- Last reduction in a robot vacuum's gearbox: it turns the upright shaft that drives the wheels.
- 200,000 a year, running in grease at 117 rpm.
- Datum: the gear's axis, z from the floor, mm.
- Pinion: PA6, 12 teeth, module 0.5, profile shift +0.3, axis 12 away, z 37.5 to 41.4, to be slowed 3 to 1.
- Above that pinion sits a wheel of 11 diameter, from z 41.4 up, overlapping this gear.
- Shaft: steel, 3.5 diameter, knurled from z 38.0 to 42.9; a 4.5 shoulder ends at z 37.5 below the gear.
- Bearing face below at z 37.3, 7.5 across; it carries the hanging shaft.
- Cover's boss above at z 43.9.
- Torque up to 110 mN m with the motor stalled.

Three to one from 12 teeth gives 36, and a shift of −0.3 balances the pinion's +0.3, so the axes stay 12 mm apart. At stall the teeth carry 110/9 = 12 N. Over their 3.5 mm width, with a form factor of 0.35, that is about 20 MPa, which moulded acetal bears for the short time of a stall.

The neighbouring wheel reaches over the rim, so the toothed part stops at z 41.0, 0.4 mm below it. Nearer the axis there is room, and a 6.7 mm hub rises to z 43.6. This makes the bore 6.1 mm long and covers the whole knurl, which has to pass all the torque.

Between hub and teeth the gear is hollowed from above to a 1.5 mm web, close to the rim's 1.4 mm, so that it cools evenly and stays round. The sprue enters the web outside the underside's running face.

The model, in FreeCAD:

```python
"""Main gear."""

import FreeCAD as App
import Part
from FreeCAD import Vector
from math import acos, cos, degrees, pi, radians, sin, tan

THIN = 1.5
DRAFT = 0.6
KNURL_FIT = 0.02
LEAD_IN = 0.25  # chamfer at the mouth of a bore
ROOF = 34.5
SHAFT_D = 3.5
MODULE, PRESSURE, BACKLASH = 0.5, 20.0, 0.08
MAIN_TEETH = 36
SHIFT = 0.3
MOTOR_FLAT = 15.1
MOTOR_PLAY = 0.1
BOX_SKIN = 1.3
BOX_FLOOR = ROOF + BOX_SKIN
SPLIT_Z = BOX_FLOOR + (MOTOR_FLAT + MOTOR_PLAY) / 2
GEAR_Z = BOX_FLOOR + 1.7
STEP_Z = SPLIT_Z - 2


def lean(height, angle=DRAFT):
    """How far a drafted wall draws in over its height."""
    return height * tan(radians(angle))


def polar(r, angle, z=0.0):
    return Vector(r * cos(radians(angle)), r * sin(radians(angle)), z)


def involute(angle):
    return tan(angle) - angle


def toothed(teeth, flank, turn=0.0, z=0.0):
    """A wheel's outline from one flank: (radius, half angle) at the root, the foot of the curve, its middle and the tip."""
    edges = []
    for k in range(teeth):
        middle = turn + 360 * k / teeth
        rise, fall = ([polar(r, middle + s * degrees(h), z) for r, h in flank] for s in (-1, 1))
        following = polar(flank[0][0], middle + 360 / teeth - degrees(flank[0][1]), z)
        edges += [
            Part.LineSegment(rise[0], rise[1]).toShape(),
            Part.Arc(rise[1], rise[2], rise[3]).toShape(),
            Part.LineSegment(rise[3], fall[3]).toShape(),
            Part.Arc(fall[3], fall[2], fall[1]).toShape(),
            Part.LineSegment(fall[1], fall[0]).toShape(),
            Part.LineSegment(fall[0], following).toShape(),
        ]
    return Part.Face(Part.Wire(edges))


def spur_outline(teeth, shift=0.0, thinner=BACKLASH, turn=0.0, z=0.0):
    alpha, pitch = radians(PRESSURE), MODULE * teeth / 2
    base, tip, root = pitch * cos(alpha), pitch + MODULE * (1 + shift), pitch - MODULE * (1.25 - shift)
    foot = max(base, root + 0.1)
    half = (pi / 2 + 2 * shift * tan(alpha)) / teeth - thinner / (2 * pitch) + involute(alpha)
    flank = [(r, half - involute(acos(base / max(r, base)))) for r in (root, foot, (foot + tip) / 2, tip)]
    return toothed(teeth, flank, turn, z)


def make_main_gear():
    top = STEP_Z - 0.4
    floor = GEAR_Z + THIN
    gear = spur_outline(MAIN_TEETH, -SHIFT, BACKLASH, 180 / MAIN_TEETH, GEAR_Z).extrude(Vector(0, 0, top - GEAR_Z))

    r, h = (MODULE * MAIN_TEETH - 4.4) / 2, top - floor
    gear = gear.cut(Part.makeCone(r, r - lean(h, 2), h, Vector(0, 0, top), Vector(0, 0, -1)))

    r, h = (SHAFT_D + 3.2) / 2, SPLIT_Z + 0.2 - floor
    gear = gear.fuse(Part.makeCone(r, r - lean(h), h, Vector(0, 0, floor))).removeSplitter()

    r = (SHAFT_D - KNURL_FIT) / 2
    gear = gear.cut(Part.makeCylinder(r, SPLIT_Z + 1 - GEAR_Z, Vector(0, 0, GEAR_Z)))
    gear = gear.cut(Part.makeCone(r + LEAD_IN, r - 0.1, LEAD_IN + 0.1, Vector(0, 0, GEAR_Z)))
    return gear.removeSplitter()


result = make_main_gear()
Part.show(result)
```
